Inside the toy robot's torso, something has to keep each arm from being pulled out of its socket, and clamp the click spring at the same time. That is this part; two per robot, 200,000 a year.

The arm ends in a 14 mm stub. From its end face, our datum, a square key of 5.6 × 5.6 stands 3 long, with a pilot in the middle for a 2.3 × 8 screw (head 4.4). The spring goes on first. It is flat, 1.3 thick, and has a leaf 8.7 wide that starts 4.5 from the axis on one side and bends towards your part with every click. The torso's boss round the stub is 17.2 outside and 14.3 inside, with its face 0.2 from the spring. All turn together in the boss. A child pulling at the fingertips can load the screw with about 400 N.

The load of 400 N sets the thickness. I make the washer 3.4 thick, in acetal, which is tough and slides well.

Its radius is 9, so it backs the spring over the full width of the boss's face. On the leaf's side it is cut straight at 4.5 from the axis, exactly where the leaf begins; a full disc would block the bending.

A square pocket of 5.75 fits over the rest of the key, so the straight side stays with the leaf as the arm turns. But a square goes on in four ways, and three of them lay the round side over the leaf and block it: the fitter must set the straight side to the leaf before driving the screw. The key stands 1.7 beyond the spring and the pocket is 1.9 deep. The 0.2 left over means that the screw clamps the spring, not the key's end.

Under the screw's head 1.5 mm remains: 400 / (π × 4.4 × 1.5) = 19 MPa in shear, which acetal takes for a rare hard pull. Bending asks more. Across the pocket, on the line from the leaf's side to the back, 13.5 - 5.75 = 7.75 mm of full thickness is left. Half the load goes to each side, and the boss carries it about 4 mm further out than the head applies it: 200 × 4 × 6 / (7.75 × 3.4²) = 54 MPa. Acetal yields at about 65, so the washer holds, but it must not be made thinner. It is a plain two-plate moulding, gated on the rim.

The model, in build123d:

```python
"""Shoulder washer."""

from functools import cache
from build123d import *

DRAFT = 2
RIB_DRAFT = 0.6
CLEAR_D = 2.7
KEY = 5.6
KEY_LONG = 3
WASHER_R = 9
WASHER_THICK = 3.4
LEAF_THICK = 1.3
LEAF_ROOT = 4.5


def disc(r, *spots):
    with BuildSketch() as outline:
        with Locations(*spots or [(0, 0)]):
            Circle(r)
    return outline.sketch


def shape(*corners, r=0):
    clockwise = sum(a[0] * b[1] - a[1] * b[0] for a, b in zip(corners, corners[1:] + corners[:1])) < 0
    with BuildSketch() as outline:
        Polygon(*(corners[::-1] if clockwise else corners), align=None)
        if r:
            fillet(outline.vertices(), r)
    return outline.sketch


def rect(x0, x1, y0, y1, r=0):
    (x0, x1), (y0, y1) = sorted((x0, x1)), sorted((y0, y1))
    return shape((x0, y0), (x1, y0), (x1, y1), (x0, y1), r=r)


def oblong(at, long, wide, r=0):
    return rect(at[0] - long / 2, at[0] + long / 2, at[1] - wide / 2, at[1] + wide / 2, r)


def drafted(outline, z0, z1, draft=DRAFT, edge=0):
    """The outline drawn from z0 to z1, narrowing by the draft, with its far edge rounded."""
    with BuildPart() as body:
        extrude(outline, abs(z1 - z0), dir=(0, 0, 1), taper=draft)
        if edge:
            fillet(body.edges().group_by(Axis.Z)[-1], edge)
        if z1 < z0:
            mirror(about=Plane.XY, mode=Mode.REPLACE)
    return body.part.moved(Location((0, 0, z0)))


def pad(outline, z0, z1, draft=DRAFT, edge=0, mode=Mode.ADD):
    add(drafted(outline, z0, z1, draft, edge), mode=mode)


def pocket(outline, z0, z1, draft=RIB_DRAFT, edge=0):
    pad(outline, z0, z1, draft, edge, Mode.SUBTRACT)


def washer_outline():
    with BuildSketch() as outline:
        Circle(WASHER_R)
        add(rect(LEAF_ROOT, WASHER_R, -WASHER_R, WASHER_R), mode=Mode.SUBTRACT)
    return outline.sketch


@cache
def make_shoulder_washer():
    """Clamps the detent spring on the stub, and keeps the arm in its socket.

    Z = 0 is the face on the spring, 1.3 from the stub's end face; Z runs away from the stub, and the leaf lies toward +X.
    """
    with BuildPart() as washer:
        pad(washer_outline(), 0, WASHER_THICK, 1)
        pocket(oblong((0, 0), KEY + 0.15, KEY + 0.15, 0.4), 0, KEY_LONG - LEAF_THICK + 0.2, 0)
        pocket(disc(CLEAR_D / 2), 0, WASHER_THICK, 0)
    return washer.part


result = make_shoulder_washer()
```
